Battery packs on a drone slide aft on a tray to a fixed stop. This part keeps them there and comes out at every battery change. Datum: centreline, y forward from the wing spar's axis, z up from the floor rib's top.
- Tray: front edge at y 124, from z 2 to 5. The packs' front faces are in the same plane, from z 6 up.
- Rails: inner edges at x ±49.
- Floor rib: top at z 0, from y 133 to 147, with M4 threads at x ±38, y 140.
- Load: 2.8 kg of packs and tray at 11 g forward, 302 N.
- The tray's length varies by up to 1 mm either way, and must not rattle.
- Crews handle it with one hand through a hatch.
- 50 a year, outdoors, dry.

What matters here is contact with tray and packs whatever their length. The lock is a plain block, 97.6 × 26 × 12 mm, that drops between the rails with 0.4 mm to spare. Its 12 mm height covers the tray's edge and the lowest 6 mm of the packs.

Two slots, 4.5 wide and 6.5 long, let it be pushed against the packs and then screwed down, 1 mm either way. The screws' friction holds it first. If 302 N overcomes that, the slot ends meet the screws after at most 2.5 mm.

I print it flat in ASA, which stands sunlight, and solid, so that the screws clamp on full material. A 56 × 16 mm opening in the middle is the finger hold and leaves 5 mm walls in front and behind. A 0.6 mm chamfer round the bottom edge helps it find the gap between the rails.

The part in CadQuery (millimetres):

```python
"""Tray lock. Drops between the rails ahead of packs and tray; its slots take up their end play"""

import cadquery as cq

SIDES = (1, -1)  # right, left
PRINT_PLAY = 0.4  # play between the rails, over the whole width
LEAD_IN = 0.6  # chamfer round the bottom edge
TRAY_RIBS = (56, 100, 140, 256, 320)
PACK = (46, 198, 82)
PACK_Y = 25
PACK_FRONT = PACK_Y + PACK[1] / 2
TRAY_R = 2
RAIL_X = 49
TRAY_LOCK, TRAY_LOCK_SLOT, TRAY_SCREWS = (26, 12), 6.5, [(side * 38, TRAY_RIBS[2]) for side in SIDES]  # pushed against the packs, then screwed down
CLEAR = {2.2: 2.5, 2.5: 2.9, 2.9: 3.2, 3: 3.4, 4: 4.5, 5: 5.5}


def slots(centres, length, width, height, angle=0):
    return cq.Workplane("XY").pushPoints(centres).slot2D(length, width, angle).extrude(height)


long, high = TRAY_LOCK
middle = (0, PACK_FRONT + long / 2)
lock = (
    cq.Workplane("XY")
    .center(*middle)
    .rect(2 * RAIL_X - PRINT_PLAY, long)
    .extrude(high)
    .edges("|Z")
    .fillet(TRAY_R)
    .faces("<Z")
    .edges()
    .chamfer(LEAD_IN)
    .cut(slots(TRAY_SCREWS, TRAY_LOCK_SLOT, CLEAR[4], high, 90))
    .cut(slots([middle], 56, long - 10, high))  # finger hold
)

result = lock
```
